- Carries the elbow servo at its rear and the wrist-roll servo at its front, in a desktop robot arm.
- Datum: elbow axis along z, horn face at z = 0; x forward, y up.
- Upper arm: fills z > 0 out to 21 mm from the elbow axis, and runs back to the shoulder 37 mm wide. The forearm folds to within 60° of it.
- Elbow servo: behind the horn, case 40.4 × 20 mm from x = −10.1 to 30.3. Ears 54.5 mm long, front face at z = −14.1, holes 49.5 × 10 mm for 3.5 × 13 mm screws.
- Roll servo: shaft along x at y = 5, z = −7.5. Case 22.8 × 12.2 mm, ears 32.3 mm long with their rear face at x = 74.9, holes 27.8 mm apart for M2 × 12 bolts. The case's middle is 5.3 mm below the shaft.
- Wrist block: turns in front of x = 88.4 and may lean on this part.
- Three lead sockets, 23 × 10.5 × 4 mm, 4.1 mm apart, reached from below; their leads leave upward.
- Loads: 0.31 N m at the elbow, 0.10 N m in roll; 1.1 and 0.22 N m when the servos stall.
- Indoors. 100 a year.

Two servos lying at right angles set the section. The rear is 38 mm high and 20 mm thick. The front thickens to 28 mm, centred sideways on the roll shaft.

PLA is printed with the link on its side, elbow recess up and the rear part on support, so that the layers run lengthwise.

The rear part keeps 1.5 mm off the upper arm. The elbow servo enters from the far side. In front of its ears 12.6 mm of wall remains, enough for pilot holes 11.2 mm deep.

The roll servo enters from the front and rests on a 5.6 mm wall. Ear, wall and a 2.8 mm locknut add up to 10.9 mm, so a 12 mm bolt fills the nut. Above and below the ears at least 2.2 mm of wall remains. The nose ends at x = 88, 0.4 mm short of the wrist block.

The servo's case lies in a pocket that is open above and below, so that the leads can pass. The three sockets push up into one seat as far as two ledges, which take the force of plugging in.

The part in CadQuery (millimetres):

```python
"""Forearm. x along the link from the elbow, y up, z = 0 at the face of the elbow horn."""

import math
import cadquery as cq

FORE_LENGTH = 88  # elbow to the nose
ROLL_RISE = 5  # roll axis above the middle of forearm and wrist block
FIT = 0.3  # between printed faces that pass, and a side round the servos
HORN_GAP = 0.4  # between a printed face and a piece whose height a micro servo's horn sets
SNUG = 0.1  # a side, round what is pushed into a pocket
LEAD_IN = 0.5
LINK_GAP = 1.5
SMALL_CLEAR = 2.4
EAR_PILOT, EAR_PILOT_DEPTH = 2.8, 11.2  # for 3.5 tapping screws
STD_LENGTH, STD_WIDTH, STD_AXIS = 40.4, 20, 10.1
STD_HOLE_X = 49.5
STD_HOLE_Y = 10
STD_UP = 10
STD_COLLAR_TOP = 11.6
STD_BUMP, STD_BUMP_X = 10, -8
STD_HORN_TOP = 16.6
STD_MIDDLE = STD_AXIS - STD_LENGTH / 2
STD_HOLES = [(STD_MIDDLE + i * STD_HOLE_X / 2, j * STD_HOLE_Y / 2) for i in (-1, 1) for j in (-1, 1)]
EAR = 2.5  # thickness of the ears, both sizes of servo
HORN_D = 21
HORN_T = 3
MIC_LENGTH, MIC_WIDTH, MIC_AXIS = 22.8, 12.2, 6.1
MIC_EARS = 32.3
MIC_HOLE_X = 27.8
MIC_HORN_TOP = 15
MIC_MIDDLE = MIC_AXIS - MIC_LENGTH / 2
ARM_HORN_T = 1.5
MIC_CORE = 1.1
PLUG_W = 7.8
SOCKET_LENGTH, SOCKET_W, SOCKET_H = 23, 10.5, 4  # JR extension socket, over its shroud
LANE = 4.1  # the leads lie side by side in forearm and upper arm
FORE_H, FORE_T, FORE_TAIL, FORE_BEVEL = 38, 20, 4, 0.6
NOSE_BULGE, NOSE_FROM, NOSE_FULL, NOSE_BEVEL = 8, 35, 48, 4.5
WELL_RIM, WELL_R, WELL_LENGTH = 2.3, 13, 36  # recess for the elbow servo's ears
ROLL_SIDE = -LINK_GAP + NOSE_BULGE - (FORE_T + NOSE_BULGE) / 2
ROLL_FACE = FORE_LENGTH + HORN_GAP  # the wrist block runs clear of the nose, and leans on it when the servo's shaft tilts
ROLL_SEAT = ROLL_FACE + ARM_HORN_T - MIC_HORN_TOP  # where the roll servo's ears lie
ROLL_PLANE = cq.Plane(origin=(ROLL_SEAT, ROLL_RISE, ROLL_SIDE), xDir=(0, 1, 0), normal=(1, 0, 0))
ROLL_WALL, POCKET_W, NOSE_RECESS = 5.6, 14, (8, 2.4)
SOCKET_X, SOCKET_WALL, SOCKET_LEDGE = 49.5, 1.2, 2  # seat of the three wrist sockets, open to the underside
ON_FLOOR = (True, True, False)


def polar(radius, angle):
    return radius * math.cos(math.radians(angle)), radius * math.sin(math.radians(angle))


def pear(r0, r1, length):
    """Two circles, at the origin and at x = length, and the tangents between them."""
    angle = math.degrees(math.acos((r0 - r1) / length))
    x0, y0 = polar(r0, angle)
    x1, y1 = polar(r1, angle)
    return (
        cq.Workplane("XY")
        .moveTo(x0, y0)
        .threePointArc((-r0, 0), (x0, -y0))
        .lineTo(length + x1, -y1)
        .threePointArc((length + r1, 0), (length + x1, y1))
        .close()
    )


def servo_window(length, width, middle, depth):
    """Room for a servo's case from z = 0 up, with a lead-in at z = 0."""
    case = (
        cq.Workplane("XY")
        .center(middle, 0)
        .box(length + 2 * FIT, width + 2 * FIT, depth, centered=ON_FLOOR)
    )
    return (
        cq.Workplane("XY")
        .center(middle, 0)
        .rect(length + 2 * FIT + 2 * LEAD_IN, width + 2 * FIT + 2 * LEAD_IN)
        .extrude(LEAD_IN, taper=45)
        .union(case)
    )


def standard_seat(depth):
    """What a wall loses to a standard servo that enters shaft first, its window so deep; z = 0 is the face of the horn."""
    ears = EAR - STD_HORN_TOP
    base = cq.Workplane("XY", origin=(0, 0, ears))
    horn = cq.Workplane("XY", origin=(0, 0, -HORN_T - LEAD_IN)).circle(HORN_D / 2 + 1).extrude(HORN_T)
    return (
        servo_window(STD_LENGTH, STD_WIDTH, STD_MIDDLE, depth)
        .translate((0, 0, ears))
        .union(base.pushPoints(STD_HOLES).circle(EAR_PILOT / 2).extrude(EAR_PILOT_DEPTH, combine=False))
        .union(base.circle(STD_WIDTH / 2).extrude(-ears, combine=False))
        .union(
            cq.Workplane("XY", origin=(STD_BUMP_X, 0, ears))
            .circle(STD_BUMP / 2 + LEAD_IN)
            .extrude(STD_COLLAR_TOP - EAR + LEAD_IN)
        )
        .union(horn)
    )


def nose_section(thickness, bevel):
    """Corners of a bevelled section across the forearm, from its back up."""
    y = FORE_H / 2
    return [
        (-y + bevel, 0),
        (y - bevel, 0),
        (y, bevel),
        (y, thickness - bevel),
        (y - bevel, thickness),
        (-y + bevel, thickness),
        (-y, thickness - bevel),
        (-y, bevel),
    ]


back = -LINK_GAP - FORE_T
arm = (
    cq.Workplane("XY", origin=(0, 0, back))
    .moveTo(NOSE_FROM, -FORE_H / 2)
    .lineTo(-FORE_TAIL, -FORE_H / 2)
    .threePointArc((-FORE_TAIL - FORE_H / 2, 0), (-FORE_TAIL, FORE_H / 2))
    .lineTo(NOSE_FROM, FORE_H / 2)
    .close()
    .extrude(FORE_T)
    .faces("<Z or >Z")
    .edges("not >X")
    .chamfer(FORE_BEVEL)
)
flare = (
    cq.Workplane("YZ", origin=(NOSE_FROM, 0, back))
    .polyline(nose_section(FORE_T, FORE_BEVEL))
    .close()
    .workplane(offset=NOSE_FULL - NOSE_FROM)
    .polyline(nose_section(FORE_T + NOSE_BULGE, NOSE_BEVEL))
    .close()
    .loft(ruled=True)
)
nose = (
    cq.Workplane("YZ", origin=(NOSE_FULL, 0, back))
    .polyline(nose_section(FORE_T + NOSE_BULGE, NOSE_BEVEL))
    .close()
    .extrude(FORE_LENGTH - NOSE_FULL)
)
arm = arm.union(flare).union(nose)

recess = pear(FORE_H / 2 - WELL_RIM, WELL_R, WELL_LENGTH).extrude(-FORE_T)
arm = arm.cut(recess.translate((-FORE_TAIL, 0, EAR - STD_HORN_TOP)))
arm = arm.cut(standard_seat(STD_UP - EAR + LEAD_IN).rotate((0, 0, 0), (0, 0, 1), 180))

seat_x, seat_z = 2 * LANE + SOCKET_H + 2 * SNUG, SOCKET_W + 2 * SNUG
underside = cq.Plane(origin=(SOCKET_X, -FORE_H / 2, ROLL_SIDE), xDir=(1, 0, 0), normal=(0, 1, 0))
front = ROLL_SEAT - ROLL_WALL - SOCKET_X
for rear, floor in (seat_x / 2 + SOCKET_WALL, 0), (NOSE_FULL - SOCKET_X, SOCKET_LENGTH + SOCKET_LEDGE):
    # pocket for the roll servo, open above and below, and for the leads above the sockets
    pocket = (
        cq.Workplane(underside)
        .workplane(offset=floor)
        .center((rear + front) / 2, 0)
        .rect(front - rear, POCKET_W)
        .extrude(FORE_H)
        .edges("|Y")
        .fillet(1)
    )
    arm = arm.cut(pocket)

# seat for the sockets, with a lead-in
arm = arm.cut(cq.Workplane(underside).rect(seat_x + 2 * FIT, seat_z + 2 * FIT).extrude(FIT, taper=45))
arm = arm.cut(cq.Workplane(underside).box(seat_x, seat_z, SOCKET_LENGTH, centered=ON_FLOOR))
# passes their leads and plugs, and leaves two ledges
arm = arm.cut(cq.Workplane(underside).box(seat_x, PLUG_W + 2 * FIT, FORE_H, centered=ON_FLOOR))

# the heads of the horn's screws turn here
recess_r, recess_depth = NOSE_RECESS
arm = arm.cut(
    cq.Workplane("YZ", origin=(FORE_LENGTH, ROLL_RISE, ROLL_SIDE)).circle(recess_r).extrude(-recess_depth)
)

# room for its ears
arm = arm.cut(
    cq.Workplane(ROLL_PLANE)
    .center(MIC_MIDDLE, 0)
    .rect(MIC_EARS + 2 * FIT, POCKET_W)
    .extrude(FORE_LENGTH - ROLL_SEAT)
    .edges("|X")
    .fillet(1)
)
window = servo_window(MIC_LENGTH, MIC_WIDTH, MIC_MIDDLE, ROLL_WALL + 1).rotate((0, 0, 0), (1, 0, 0), 180)
arm = arm.cut(cq.Workplane(obj=window.val().moved(ROLL_PLANE.location)))

# notch that lets its lead pass, and slots for its two bolts
arm = arm.cut(
    cq.Workplane(ROLL_PLANE)
    .center(MIC_AXIS, 0)
    .rect(2 * (MIC_CORE + FIT), 3 * MIC_CORE + 2 * FIT)
    .extrude(-ROLL_WALL)
)
arm = arm.cut(
    cq.Workplane(ROLL_PLANE)
    .center(MIC_MIDDLE, 0)
    .slot2D(MIC_HOLE_X + SMALL_CLEAR, SMALL_CLEAR)
    .extrude(-ROLL_WALL)
)

result = arm
```
